A palm-sized toy drone of 28 g has status lamps under its domed canopy, and this part covers the opening above them. Their light must show from above while the circuit board stays hard to see. It lies in a round-ended pocket in the canopy, 11.0 mm wide, 30.2 mm long and 1.0 mm deep. The pocket's floor, taken as z = 0, is a flat ledge round an opening of 8.8 x 28 mm, also round-ended. Up to 5 mm above the ledge is free. The drone sometimes lands on its back on a hard floor, and this part then touches first. We need 200,000 a year.

The part has to pass light, hide the board and take knocks, so I choose smoked polycarbonate, injection moulded. In plan it is 10.8 x 30 mm, which leaves 0.1 mm all round in the pocket. Its edge is 1.05 mm high, practically flush with the canopy, and the top rises another 0.8 mm in a barrel shape with ball ends that carries on the dome.

The underside is hollowed to the same curve, so the wall stays 1.05 mm measured upright and the tint looks even. A flat rim 1.2 mm wide remains, of which 1.0 mm rests on the ledge and takes the glue.

A gate on the rim would lift the window off its seat, and one on top would show. I gate it from below on a 1.8 mm pad inside one end, which stands over the opening. The pad fills the hollow there, so the plastic is about 1.5 mm thick instead of 1.05 mm, and that spot looks a little darker than the rest.

The model, in FreeCAD:

```python
"""Window. Its underside, and so the pocket's floor, lies at z = WINDOW_Z (29.8), not at 0; x and y start from its middle."""

import math
import FreeCAD as App
import Part
from FreeCAD import Vector

DRAFT = 0.75
WINDOW_W, WINDOW_L, WINDOW_Z, WINDOW_EDGE, WINDOW_CROWN = 10.8, 30, 29.8, 1.05, 0.8
WINDOW_GATE_Y, WINDOW_PAD_D = 13.1, 1.8  # the pad on which it is gated, over the canopy's opening
tan = lambda degrees: math.tan(math.radians(degrees))


def oval(width, length):
    """A round-ended plan along y."""
    r, half = width / 2, (length - width) / 2
    return Part.Face(Part.Wire([
        Part.LineSegment(Vector(r, -half, 0), Vector(r, half, 0)).toShape(),
        Part.Arc(Vector(r, half, 0), Vector(0, half + r, 0), Vector(-r, half, 0)).toShape(),
        Part.LineSegment(Vector(-r, half, 0), Vector(-r, -half, 0)).toShape(),
        Part.Arc(Vector(-r, -half, 0), Vector(0, -half - r, 0), Vector(r, -half, 0)).toShape(),
    ]))


def prism(face, z0, z1):
    """A plan drawn from z0 to z1."""
    return face.translated(Vector(0, 0, z0)).extrude(Vector(0, 0, z1 - z0))


def post(d, z0, z1, draft=DRAFT):
    """A round boss, peg or core pin, d across at z0, narrowing toward z1."""
    section = Part.makePolygon([
        Vector(0, 0, z0),
        Vector(0, d / 2, z0),
        Vector(0, d / 2 - abs(z1 - z0) * tan(draft), z1),
        Vector(0, 0, z1),
        Vector(0, 0, z0),
    ])
    return Part.Face(section).revolve(Vector(0, 0, 0), Vector(0, 0, 1), 360)


def crown(drop=0):
    """The window's curved top: a barrel with ball ends."""
    r = ((WINDOW_W / 2) ** 2 + WINDOW_CROWN**2) / (2 * WINDOW_CROWN)
    half = (WINDOW_L - WINDOW_W) / 2
    z = WINDOW_Z + WINDOW_EDGE + WINDOW_CROWN - r - drop
    k = r * math.sqrt(0.5)
    section = Part.Wire([
        Part.Arc(Vector(0, -half - r, z), Vector(k, -half - k, z), Vector(r, -half, z)).toShape(),
        Part.LineSegment(Vector(r, -half, z), Vector(r, half, z)).toShape(),
        Part.Arc(Vector(r, half, z), Vector(k, half + k, z), Vector(0, half + r, z)).toShape(),
        Part.LineSegment(Vector(0, half + r, z), Vector(0, -half - r, z)).toShape(),
    ])
    return Part.Face(section).revolve(Vector(0, 0, z), Vector(0, 1, 0), 360)


def make_window():
    window = prism(oval(WINDOW_W, WINDOW_L), WINDOW_Z, WINDOW_Z + 3).common(crown())
    pocket = prism(oval(WINDOW_W - 2.4, WINDOW_L - 2.4), WINDOW_Z, WINDOW_Z + 3).common(crown(WINDOW_EDGE))
    pad = post(WINDOW_PAD_D, WINDOW_Z + WINDOW_EDGE, WINDOW_Z).translated(Vector(0, WINDOW_GATE_Y, 0))
    return window.cut(pocket.cut(pad)).removeSplitter()


result = make_window()
Part.show(result)
```
